A white cover closes the flanks and one end of a delivery robot's base, between the dark skirt and a window band above. Two alike, set end to end, go round the 520 x 830 mm body with its 70 mm corners. The skirt ends 146 mm above the floor. At 202 mm there are trays to rest on, with M4 threads 238 mm either side of the centre, 40 and 305 mm from the body's mid-length; their aprons reach 253.5 mm from the centre. Hexagon pillars, 8 mm across flats, stand on the trays 226 mm from the centre. The window band is 2 mm thick and stands at 205 mm, its middle 11 mm inside the body's outline, on tabs 20 mm long: three at the end (centre and 150 mm either side) and two per flank, 70 and 270 mm from mid-length. It carries only the band but meets shoes, trolleys and wet cloths. 600 covers are needed a year.

Two covers make a closed ring, so the ring is formed in one pull over a raised tool and cut in two: 300 pulls give the year's 600. An injection tool of this size would not pay at that number. ABS, 3 mm thick, takes knocks and wiping.

The walls lean in by 3 degrees to release from the tool, and still clear the trays' aprons. The lower edge is trimmed at 147 mm, for a 1 mm seam above the skirt, and the saw cut leaves another between the halves.

At the top the wall turns inward over a 7 mm radius into a ledge about 26 mm wide, whose upper face lies at 205 mm. It stiffens the long flanks, rests on the trays and carries the band. Its inner edge, 231 mm from the centre, passes the pillars' corners by 0.4 mm. Four 5 mm holes take its M4 screws, and seven slots of 24 x 3 mm take the band's tabs, with room for a formed part's scatter. Holes, slots and the opening inside the ledge are routed.

The model, in build123d:

```python
"""Lower cover."""

import functools
import math
from build123d import *

body_w, body_l, body_r = 520, 830, 70
wall, draft = 3, 3                                   # formed ABS
seam = 1                                             # between the two covers, and above the skirt
skirt_top = 146
ledge_z, ledge_r, ledge_w = 205, 7, 29
band_inset = 10
band_t = 2
band_tab_xs, band_tab_ys, band_slot = (-150, 0, 150), (70, 270), (24, 3)
cover_hole = 5
ledge_x, ledge_screw_ys = 238, (40, 305)
nose_y = body_l / 2
SIDES = (1, -1)                                      # right, left


def tan(degrees):
    return math.tan(math.radians(degrees))


def level(shape, z):
    """The edges that lie at one height."""
    return [e for e in shape.edges() if all(abs((e @ u).Z - z) < 0.01 for u in (0, 0.5, 1))]


def facing(y):
    """The plane across the robot at y, with x to the right and its own y up; it looks backward."""
    return Plane.XZ.offset(-y)


def drafted(w, l, r, z0, z1, slope, y=0):
    """A block with round corners, w x l at z0, whose sides lean in by slope on the way to z1."""
    with BuildPart() as block:
        with BuildSketch(Plane.XY.offset(z0)), Locations((0, y)):
            RectangleRounded(w, l, r)
        extrude(amount=z1 - z0, taper=slope)
    return block.part


@functools.cache
def lower_form(inset):
    with BuildPart() as form:
        grow = 10 * tan(draft) - inset
        add(drafted(body_w + 2 * grow, body_l + 2 * grow, body_r + grow, skirt_top - 10, ledge_z - inset, draft))
        fillet(level(form, ledge_z - inset), ledge_r - inset)
    return form.part


def lower_opening():
    with BuildSketch() as opening:
        RectangleRounded(body_w - 2 * ledge_w, body_l - 2 * ledge_w, body_r - ledge_w)
    return opening.sketch


band_middle = band_inset + band_t / 2
band_tabs = [Pos(x, band_middle - nose_y) for x in band_tab_xs] + [Pos(s * (body_w / 2 - band_middle), -y) * Rot(0, 0, 90) for s in SIDES for y in band_tab_ys]

with BuildPart() as cover:
    add(lower_form(0))
    add(lower_form(wall), mode=Mode.SUBTRACT)
    split(bisect_by=Plane.XY.offset(skirt_top + seam))
    split(bisect_by=facing(-seam / 2))
    with BuildSketch(Plane.XY.offset(ledge_z)):
        add(lower_opening())
        with Locations([(s * ledge_x, -y) for s in SIDES for y in ledge_screw_ys]):
            Circle(cover_hole / 2)
        with Locations(band_tabs):
            SlotOverall(*band_slot)
    extrude(amount=wall + 1, both=True, mode=Mode.SUBTRACT)

result = cover.part
```
